Design the rod that guides a flux-printing blade up and down. Two blades take turns, and each hangs from a holder with two such rods, so 80 are needed a year.

Heights are from the holder's top face, with the blade raised:

- The holder is aluminium, 24 mm wide at the top, with the rod in its middle.
- A linear ball bushing for a 12 mm shaft, 30 mm long, begins 26 mm up.
- The holder descends up to 40 mm, and the rod must still fill the bushing.
- One rod of each pair is fed down through its bushing from above. On the other, the bushing is slid on afterwards.
- The blade's edge is 72 mm below the holder's top and trails the rods by 14 mm. It presses with 64 N and drags with as much, shared by both rods.
- Flux and alcohol vapour are present.

The bushing's balls roll directly on the rod and would groove soft steel. I therefore take induction-hardened, hard-chromed shafting and machine only its ends. The chrome also protects it from flux and alcohol vapour. It is ordered as 12 h6, 11.989 to 12 mm, which leaves at most 0.011 mm of play in a 12 mm bushing. The model's 11.98 mm is thinner than that; the drawing must say 12 h6, as grinding the rod down would cut into the chrome.

The length follows from the stroke: 26 mm to the bushing, 30 mm through it and 40 mm of travel make 96 mm. The rod is 105 mm long, so 9 mm still stands above the bushing at the lowest point.

An M8 stud, 12 mm long, screws into the holder. It passes down through the bushing, and its shoulder seats on the holder and squares the rod. The 1 mm chamfer at the top leads the other bushing on.

A sharp shoulder would catch the balls on its way down through the bushing, so its edge has a chamfer 0.5 mm deep and 1 mm long, which leaves a seat 11 mm across.

Fingers can't tighten a smooth 12 mm rod well enough to hold its shoulder down, so the top end has a 5 mm hexagon socket, 5 mm deep. It is broached in the core, which stays soft. Each rod's half of the blade's forces tips it over the edge of its seat with 32 N × (72 + 14) mm / 5.5 mm = 500 N. Tightened to 5 N m, the stud holds it down with about 5 N m / (0.2 × 8 mm) = 3.1 kN.

The weakest section is the 6.25 mm relief under the shoulder. With half of both forces on each rod, 32 N × (72 + 14) mm / 24 mm³ = 115 MPa. The stud's pull adds 3.1 kN / 30.7 mm² = 101 MPa. The core yields above 300 MPa, so it bears the 216 MPa.

The model, in FreeCAD:

```python
"""Squeegee guide rod."""

import FreeCAD as App
import Part
from FreeCAD import Vector

PITCH = {3: 0.5, 4: 0.7, 5: 0.8, 6: 1, 8: 1.25, 10: 1.5, 12: 1.75, 16: 2}
BLADE_ROD_D = 12


def turned(profile):
    """A profile of (radius, z), revolved about z."""
    points = [Vector(r, 0, z) for r, z in profile]
    section = Part.Face(Part.makePolygon(points + points[:1]))
    return section.revolve(Vector(0, 0, 0), Vector(0, 0, 1), 360)


def stud(d, length, pitch=None):
    """Profile of a threaded end under a shoulder at z = 0, from the axis on: chamfer, thread and relief."""
    pitch = pitch or PITCH[d]
    root, relief = d / 2 - 0.7 * pitch, max(2 * pitch, 1.4)
    return [(0, -length), (root, -length), (d / 2, 0.7 * pitch - length), (d / 2, -relief), (root, -relief), (root, 0)]


def hexagon(flats, low, high):
    """A hexagonal prism about z."""
    side = flats / 3 ** 0.5
    corners = [(side, 0), (side / 2, flats / 2), (-side / 2, flats / 2), (-side, 0), (-side / 2, -flats / 2), (side / 2, -flats / 2)]
    points = [Vector(x, y, low) for x, y in corners]
    return Part.Face(Part.makePolygon(points + points[:1])).extrude(Vector(0, 0, high - low))


radius, high = (BLADE_ROD_D - 0.02) / 2, 105
# The shoulder's chamfer leads the rod through its bushing
piece = turned([*stud(8, 12), (radius - 0.5, 0), (radius, 1), (radius, high - 1), (radius - 1, high), (0, high)])
piece = piece.cut(hexagon(5, high - 5, high))  # socket for the key

result = piece
Part.show(result)
```
